Floor of a spraying drone's frame; a similar deck lies 40 mm above. Cost outranks small weight savings. Datum: plate centre, nose toward −y, mm.
- Arm clamps: centres 66 and 110 inboard of (±203,±247), on lines 25° off x; also (0,±317),(0,±361). Each: M4 at centre and 21.5 either side, across the arm.
- M4: (±62,±335),(±60,25),(±109,74),(±109,134),(±143,±135). M5: (±143,±87),(±143,±103).
- M4 clinch nuts, hardened stainless, for sheet to 90 HRB: (-79,-248),(-79,-158),(-10,-235),(-10,-195),(52,-205),(81,-222),(79,-305),(121,-305).
- Screwdriver access: (±105,±283),(±35,±190). Nut heads, 9 across: (±143,-60),(±143,0).
- Grommet, 25 hole: (14,-186). Tabs 10×10: (±147,-115).
- Lifting through: tank 248×150 at (0,-70), its 24-wide sensor 9 proud toward −y; battery 182×120 at (0,104).
- Cover edges above: half-width 166 to |y|=278, then 42 at |y|=385.
- Side rails between floor and deck: 30 wide, centred on x=±143, to |y|=145.
- Arms load clamps with 2.2 kN. Rinsed daily. 300 yearly.

The plate is mostly holes and openings in one plane, so it is laser-cut from sheet and needs no tool of its own. I choose 2 mm 7075-T6, anodised. Carbon laminate would be lighter, but cost comes first here. With the deck 40 mm above, the pair works as a sandwich and takes the arms' 2.2 kN clamp forces mainly as push and pull in the two sheets.

The edge follows the covers in both bays and draws in to 316 mm at the waist. The tank opening is 251 × 153 mm, 1.5 mm clear all round. A notch 30 mm wide and 20 mm deep lets the sensor pass. The battery opening is 184 × 122 mm, 1 mm clear. A web of 36.5 mm remains between the two.

Two large windows, 176 × 98 mm behind and 130 × 48 mm in front, let rinse water in and out of the space between the plates. Their corners are R16. Access holes are 9 mm, and the holes round the nut heads 10 mm.

The model, in CadQuery:

```python
"""Lower plate."""

import cadquery as cq

BOTH = (-1, 1)
CLEAR = {4: 4.5, 5: 5.5}  # ISO 273 clearance holes
PLATE = 2
BODY_HALF, BODY_CORNER, NOSE_HALF, NOSE_Y, BAY_Y, BODY_R = 166, 278, 42, 385, 172, 25
WAIST_R = 60
RAIL_X = 143
RAIL_W = 30
RAIL_HALF = 145
RAIL_POST_Y = 135
CLINCH_HOLE = 5.4
SENSOR_NOTCH, BELLY_WINDOWS = (30, 20), [((0, 251), (176, 98)), ((0, -276), (130, 48))]
LOOM_HOLE, BELLY_LOOM = 25, (14, -186)  # an XT60 plug passes a grommet beside the leads that lie in it
POSTS = [(s * x, y) for s in BOTH for x, y in ((62, -335), (62, 335), (60, 25))]
COVER_BOSSES = [(s * x, y) for s in BOTH for x, y in ((105, 283), (35, 190))]
ACCESS_HOLE = 9
SWEEP = 25
SIDE_HINGE, END_HINGE, END_STUB = (203, 247), 452, 25
CLAMP_X = (-66, -110)
CLAMP_BOLT = 21.5
TANK_Y = -70
TANK_LOWER = (248, 150)
TANK_LOWER_R = 16
RETAINER_PITCH = 60
TANK_RETAINER_Y = -30
BATTERY = (170, 120, 244)
BATTERY_Y = 104
TRAY_HALF = 92
TRAY_POST_X = 109
TRAY_POSTS = [(s * TRAY_POST_X, BATTERY_Y + t * RETAINER_PITCH / 2) for s in BOTH for t in BOTH]
LEG_Y = 95
LEG_SOCKET_D = 30
LEG_BOLT_Y = 8
CRADLE_T = 10
CRADLE_Y = -LEG_Y - LEG_SOCKET_D / 2 - CRADLE_T / 2
CRADLE_TAB = (147, 10, 1.8)
PUMP_AT, METER_AT, MANIFOLD_AT, CAMERA_AT = (-79, -200), (-10, -215), (52, -222), (100, -305)
PUMP_HOLES, METER_HOLES, MANIFOLD_HOLES, CAMERA_HOLES = [(0, -48), (0, 42)], [(0, -20), (0, 20)], [(0, 17), (29, 0)], [(-21, 0), (21, 0)]
UNDER_SCREWS = [(x + u, y + v) for (x, y), holes in ((PUMP_AT, PUMP_HOLES), (METER_AT, METER_HOLES), (MANIFOLD_AT, MANIFOLD_HOLES), (CAMERA_AT, CAMERA_HOLES)) for u, v in holes]
ARMS = [("nose", (0, -END_HINGE), -90),
        ("front right", (SIDE_HINGE[0], -SIDE_HINGE[1]), -SWEEP),
        ("rear right", SIDE_HINGE, SWEEP),
        ("tail", (0, END_HINGE), 90),
        ("rear left", (-SIDE_HINGE[0], SIDE_HINGE[1]), 180 - SWEEP),
        ("front left", (-SIDE_HINGE[0], -SIDE_HINGE[1]), 180 + SWEEP)]
STUBS = [END_STUB, 0, 0] * 2
LEVELS = [cq.Location((*hinge, 0), (0, 0, 1), angle) * cq.Location((-stub, 0, 0)) for (_, hinge, angle), stub in zip(ARMS, STUBS)]
CLAMP_BOLTS = [(level * cq.Location((x, s * CLAMP_BOLT, 0))).toTuple()[0][:2] for level in LEVELS for x in CLAMP_X for s in BOTH]
CLAMP_SCREWS, PEG_SCREWS = ([(level * cq.Location((x, 0, 0))).toTuple()[0][:2] for level in LEVELS] for x in CLAMP_X)
LEG_BOLTS = [(s * RAIL_X, t * LEG_Y + u * LEG_BOLT_Y) for s in BOTH for t in BOTH for u in BOTH]
RAIL_POSTS = [(s * RAIL_X, t * RAIL_POST_Y) for s in BOTH for t in BOTH]
TANK_THUMBS = [(s * RAIL_X, TANK_RETAINER_Y + t * RETAINER_PITCH / 2) for s in BOTH for t in BOTH]
COVER_SCREWS = [(x, s * y) for s in BOTH for x, y in COVER_BOSSES]


def mirrored(half):
    """The corners of an outline that is symmetric about its second axis."""
    return [*half, *[(-x, y) for x, y in half[::-1] if x]]


def plate_outline():
    waist = RAIL_X + RAIL_W / 2
    quarter = [(waist, RAIL_HALF - 20), (BODY_HALF, BAY_Y - 4), (BODY_HALF, BODY_CORNER), (NOSE_HALF, NOSE_Y)]
    return mirrored([*[(x, -y) for x, y in quarter[::-1]], *quarter])


def rounded_block(centre, size, radius):
    return cq.Workplane("XY").center(*centre).rect(*size).extrude(PLATE).edges("|Z").fillet(radius)


plate = cq.Workplane("XY").polyline(plate_outline()).close().extrude(PLATE)
plate = plate.edges("|Z").filter(lambda e: abs(e.Center().y) < 200).fillet(WAIST_R)
plate = plate.edges("|Z").filter(lambda e: abs(e.Center().y) > 200).fillet(BODY_R)

plate = plate.cut(rounded_block((0, TANK_Y), (TANK_LOWER[0] + 3, TANK_LOWER[1] + 3), TANK_LOWER_R))
# the level sensor passes when the tank is lifted
plate = plate.cut(rounded_block((0, TANK_Y - (TANK_LOWER[1] + 3) / 2), (SENSOR_NOTCH[0], 2 * SENSOR_NOTCH[1]), 4))
plate = plate.cut(rounded_block((0, BATTERY_Y), (2 * TRAY_HALF, BATTERY[1] + 2), 8))
for centre, size in BELLY_WINDOWS:  # the room between the plates holds only leads; it drains and is rinsed through these
    plate = plate.cut(rounded_block(centre, size, 16))

result = (
    plate.faces(">Z").workplane(origin=(0, 0, PLATE))
    .pushPoints([*CLAMP_BOLTS, *POSTS, *TRAY_POSTS, *RAIL_POSTS, *CLAMP_SCREWS, *PEG_SCREWS])
    .hole(CLEAR[4])
    .pushPoints(LEG_BOLTS)
    .hole(CLEAR[5])
    .pushPoints(COVER_SCREWS)
    .hole(ACCESS_HOLE)
    .pushPoints(TANK_THUMBS)  # round the heads of the rivet nuts
    .hole(10)
    .pushPoints([BELLY_LOOM])
    .hole(LOOM_HOLE)
    .pushPoints([(s * CRADLE_TAB[0], CRADLE_Y) for s in BOTH])
    .rect(CRADLE_TAB[1] + 0.4, CRADLE_T + 1)
    .cutBlind(-PLATE)
    .pushPoints(UNDER_SCREWS)
    .hole(CLINCH_HOLE)
)
```
